- Closes a robot vacuum's dust bin, serves as its handle, and holds it down in the robot.
- Datum: robot's centre, x to its left, y rearward, z from the floor.
- Bin: rim 104 x 108 mm, centred at y 1, top at z 61.5, walls 1.5 mm. End walls carry ledges 0.9 mm proud, undersides at z 50.5, at x 10 (rear) and x -10 (front). The rear wall also carries a key, a rib 1.6 mm thick at x 16.5, 7 mm proud, with its top at z 61.5.
- Filter panel: 3 mm thick, centred at y 33, its frame's top at z 58.3. The fleece on its front, 1 mm thick, stands 0.4 mm higher.
- Robot's well: pockets 38 mm wide, 2.8 mm deep from the bin's end walls. Notches in them, top edge at z 50.5, at x -10 (rear) and x 10 (front). At the rear, 9.6 mm of depth from x 0 to 19.
- Room: a lid rests at z 63.2; the bin is free 10 mm down ahead of the filter.
- Seals lift the bin with 4.5 N. The full bin weighs about 2 N.
- Opened by thumb; 100,000 a year.

The cover needs two holds: one on the bin, one on the robot. Each end has an ear with two springy tongues, 1.3 mm thick. One clips under the bin's ledge. The other, 10 mm wide, catches in the well's notch. It bends about 0.7 mm over 11 mm, 1.2% strain, which ABS stands. With its 50° ramp each catch holds an estimated 10 N, against 4.5 N from the seals.

The lid leaves no height for a handle. Two finger wells, 36 x 16 mm and 9.5 mm deep, sink into the bin instead, with a 10 mm bar between them to pinch.

The plate is 1.5 mm thick and ends at z 63.0. A lip inside the rim centres it, and a cross bar closes the gap over the filter. A thumb tab at the rear reaches 9 mm out and lifts that clip off.

Windows above the clips' barbs let the mould form them without slides.

CAD program (CadQuery, mm):

```python
"""Bin cover."""

import cadquery as cq

RIB = 1.3
RIB_DRAFT = 0.6  # tongues
SIDES = (1, -1)  # rear, front
FAR = 200  # reach of cutters
TRAY_Z = 63.2  # floor of the lid's recess
BIN_W, BIN_L, BIN_Y, BIN_ROUND, BIN_WALL, BIN_Z = 104, 108, 1, 6, 1.5, (20.6, 61.5)
TONGUES_X, CLIP_W, CATCH_W, CLIP_Z = 10, 8, 10, 50.5  # at each end of the cover a clip holds the bin and a catch holds in the well
CLIP_GAP = 1.1
CLIP_T = 1.3
POCKET_W = 38
THUMB_L = 9
KEY_X = 16.5
FILTER_Y = 33
FILTER_TOP = 58.3
FLEECE_T = 1


def oblong(width, length, radius):
    return cq.Sketch().rect(width, length).vertices().fillet(radius)


def across(profile, x0, x1):
    """A profile in y and z, drawn along x."""
    return cq.Workplane("YZ", origin=(x0, 0, 0)).polyline(profile).close().extrude(x1 - x0)


def fin(profile, x, thickness, root_z, tip_z):
    """A rib with a profile in y and z, thickest at its root."""
    wedge = cq.Workplane("XY", origin=(x, 0, root_z)).rect(thickness, 2 * FAR).extrude(tip_z - root_z, taper=RIB_DRAFT)
    return across(profile, x - thickness, x + thickness).intersect(wedge)


def at_rear(solid):
    """A feature given about the bin's rear wall, at y = 0."""
    return solid.translate((0, BIN_Y + BIN_L / 2, 0))


def both_ends(solid):
    """A feature given about the bin's rear wall, and the same turned to its front wall."""
    rear = at_rear(solid)
    return rear, rear.rotate((0, BIN_Y, 0), (0, BIN_Y, 1), 180)


def bin_slab(height, grow=0.0):
    """The bin's outline, drawn from the seam."""
    outline = oblong(BIN_W + 2 * grow, BIN_L + 2 * grow, BIN_ROUND + grow)
    return cq.Workplane("XY", origin=(0, BIN_Y, BIN_Z[1])).placeSketch(outline).extrude(height)


def clip_window():
    """Over the barb of the cover's clip, about the bin's end wall."""
    profile = [(0, CLIP_Z - 0.9), (CLIP_GAP - 0.1, CLIP_Z + 0.1), (CLIP_GAP + 0.05, TRAY_Z), (-0.15, TRAY_Z)]
    return across(profile, TONGUES_X - CLIP_W / 2 - 0.2, TONGUES_X + CLIP_W / 2 + 0.2)


def cover_tongues():
    """An ear with a clip that carries the bin and lets go at 10 N, and a catch that holds the seals squeezed."""
    seam, outer, end = BIN_Z[1], CLIP_GAP + CLIP_T, CLIP_Z - 3.5
    ear = cq.Workplane("XY", origin=(0, (outer - 1) / 2, seam)).rect(POCKET_W - 2, outer + 1).extrude(BIN_WALL)
    clip = [
        (CLIP_GAP - 0.1, seam),
        (outer, seam),
        (outer - 0.15, end),
        (CLIP_GAP + 0.3, end),
        (0.05, CLIP_Z - 1.3),
        (0.05, CLIP_Z - 0.85),
        (CLIP_GAP - 0.1, CLIP_Z + 0.1),
    ]
    ramp = CLIP_Z + 0.12  # 50 degrees, against the edge of the well's notch
    catch = [
        (CLIP_GAP, seam),
        (outer, seam),
        (outer + 0.12, ramp),
        (outer + 1, ramp - 0.74),
        (outer + 1, CLIP_Z - 1.1),
        (outer - 0.3, end),
        (CLIP_GAP + 0.15, end),
    ]
    return ear.union(fin(clip, TONGUES_X, CLIP_W, seam, end)).union(fin(catch, -TONGUES_X, CATCH_W, seam, end))


def finger_wells(grow=0.0):
    outline = oblong(36 + 2 * grow, 16 + 2 * grow, 6 + grow)
    return [
        cq.Workplane("XY", origin=(0, BIN_Y - 6 + s * 13, BIN_Z[1] + BIN_WALL))
        .placeSketch(outline)
        .extrude(-(BIN_WALL + 8 + grow), taper=3)
        for s in SIDES
    ]


seam, side = BIN_Z[1], BIN_W / 2 - BIN_WALL - 0.5
lip_h = FILTER_TOP + 0.2 - seam

# lip that enters the bin, and the bar that closes on the filter's fleece
lip = bin_slab(lip_h, -BIN_WALL - 0.15).cut(bin_slab(lip_h, -BIN_WALL - 0.15 - RIB))
bar = (
    cq.Workplane("XY", origin=(0, FILTER_Y - FLEECE_T / 2 - 0.2, seam))
    .rect(2 * side, BIN_WALL)
    .extrude(lip_h)
)
thumb_tab = (
    cq.Workplane("XY", origin=((KEY_X - 1) / 2, THUMB_L / 2, seam))
    .placeSketch(oblong(KEY_X - 3, THUMB_L, 2))
    .extrude(BIN_WALL)
)

cover = bin_slab(BIN_WALL).union(lip).union(bar)
for solid in (*finger_wells(BIN_WALL), *both_ends(cover_tongues()), at_rear(thumb_tab)):
    cover = cover.union(solid)
for cutter in (*finger_wells(), *both_ends(clip_window())):
    cover = cover.cut(cutter)

result = cover
```
